The most heavily loaded pinion in our racing servo drives the output wheel. Worst case is 0.40 N m at stall, at speeds up to 290 rpm when running free.

z = 0 is its lower end, which rests on another gear.
- Output wheel: hardened steel, 42 teeth, module 0.4, 20°, shift -0.4, axes 11.00 mm apart, face z 0.1 to 3.5. The arm feels all the play in this mesh.
- It carries a steel wheel, bore 4.40 mm H6, 2.0 mm thick, at z 3.85 to 5.85.
- A brass bearing sleeve, 3.01 mm outside and 5.95 mm long, fills its bore and runs on the fixed pin.
- A fixed thrust flange lies at z = 6.15; allow 0.2 mm of end play.

It is greased and sealed in. Make 20,000 a year.

At 11.00 mm and module 0.4 there is room for 55 - 42 = 13 teeth. A shift of +0.4 avoids undercut and raises the root to 4.52 mm, which leaves 0.76 mm of steel round the 3 mm bore. The tips are trimmed to 6.24 mm.

The tooth force is 0.40 / 0.0026 = 154 N on 3.4 mm of face, about 1,570 MPa of contact stress. So it is 16MnCr5, case-hardened. The case is about 0.08 mm deep, to keep a tough core in the teeth.

Above the teeth a round 4.42 mm seat takes the carried wheel with 0.02 mm of press, against the tooth ends at z = 3.85. Bore and seat are ground in one holding after hardening, so wheel and pinion share an axis.

The piece is 5.95 mm long, flush with the sleeve, and stands 0.1 mm through the wheel to meet the flange. Each tooth is thinned by only 0.01 mm, because play here reaches the arm in full.

The part in build123d (millimetres):

```python
"""Third pinion."""

import math
from typing import NamedTuple
from build123d import *

LEAD_IN, LEAD_SIDE = 0.3, 0.1  # length of a lead-in, and what it takes off a side of a thin piece


class Gear(NamedTuple):
    module: float
    teeth: int
    shift: float
    angle: float = 20
    blank: float = 0  # outside diameter, where the tips are cut short
    backlash: float = 0.02  # off each tooth

    @property
    def tip_d(self):
        return self.blank or self.module * (self.teeth + 2 + 2 * self.shift)

    @property
    def root_d(self):
        return self.module * (self.teeth - 2.5 + 2 * self.shift)


LAST_BACKLASH = 0.01  # the horn feels the last stage's play in full
THIRD_PINION = Gear(0.4, 13, 0.4, blank=6.24, backlash=LAST_BACKLASH)
BORE_CHAMFER = 0.15
THIRD_L = 5.95
THIRD_WHEEL_T = 2
SLEEVE_D = 3
PROUD = 0.1  # each pinion stands this far through its wheel, as a thrust face
LARGE_SEAT_D = 4.4
LARGE_PRESS = 0.02


def polar(r, a):
    return r * math.cos(a), r * math.sin(a)


def flank(gear, low, high, grow=0.0, count=6):
    """(radius, half angle of the tooth) along an involute flank."""
    alpha = math.radians(gear.angle)
    base = gear.module * gear.teeth * math.cos(alpha) / 2
    thick = gear.module * (math.pi / 2 + 2 * gear.shift * math.tan(alpha)) - gear.backlash + 2 * grow
    roll = lambda a: math.tan(a) - a
    radii = [low + (high - low) * k / (count - 1) for k in range(count)]
    return [(r, thick / (gear.module * gear.teeth) + roll(alpha) - roll(math.acos(min(base / r, 1)))) for r in radii]


def gear_outline(gear):
    """Involute teeth with round roots; a tooth stands on +x."""
    root, tip, pitch = gear.root_d / 2, gear.tip_d / 2, math.tau / gear.teeth
    side = flank(gear, root + gear.module / 4, tip)
    with BuildSketch() as outline:
        with BuildLine():
            for k in range(gear.teeth):
                rise = [polar(r, k * pitch - a) for r, a in side]
                fall = [polar(r, k * pitch + a) for r, a in reversed(side)]
                Spline(*rise)
                ThreePointArc(rise[-1], polar(tip, k * pitch), fall[0])
                Spline(*fall)
                ThreePointArc(fall[-1], polar(root, (k + 0.5) * pitch), polar(side[0][0], (k + 1) * pitch - side[0][1]))
        make_face()
    return outline.sketch


def turned(*profile):
    """A solid of revolution about z through (diameter, z) corners."""
    with BuildPart() as part:
        with BuildSketch(Plane.XZ):
            Polygon(*[(d / 2, z) for d, z in profile], align=None)
        revolve(axis=Axis.Z)
    return part.part


def seat_profile(d, end, shoulder):
    """(diameter, z) along a wheel's seat, from its lead-in to the ends of the pinion's teeth."""
    return [(d - 2 * LEAD_SIDE, end), (d, end + math.copysign(LEAD_IN, shoulder - end)), (d, shoulder)]


def chamfered_bore(d, mouth, end):
    return turned((0, mouth), (d + 2 * BORE_CHAMFER, mouth), (d, mouth + math.copysign(BORE_CHAMFER, end - mouth)), (d, end), (0, end))


shoulder = THIRD_L - THIRD_WHEEL_T - PROUD
with BuildPart() as part:
    extrude(gear_outline(THIRD_PINION), amount=shoulder)
    add(turned((0, THIRD_L), *seat_profile(LARGE_SEAT_D + LARGE_PRESS, THIRD_L, shoulder), (0, shoulder)))
    add(chamfered_bore(SLEEVE_D, THIRD_L, 0), mode=Mode.SUBTRACT)

result = part.part
```
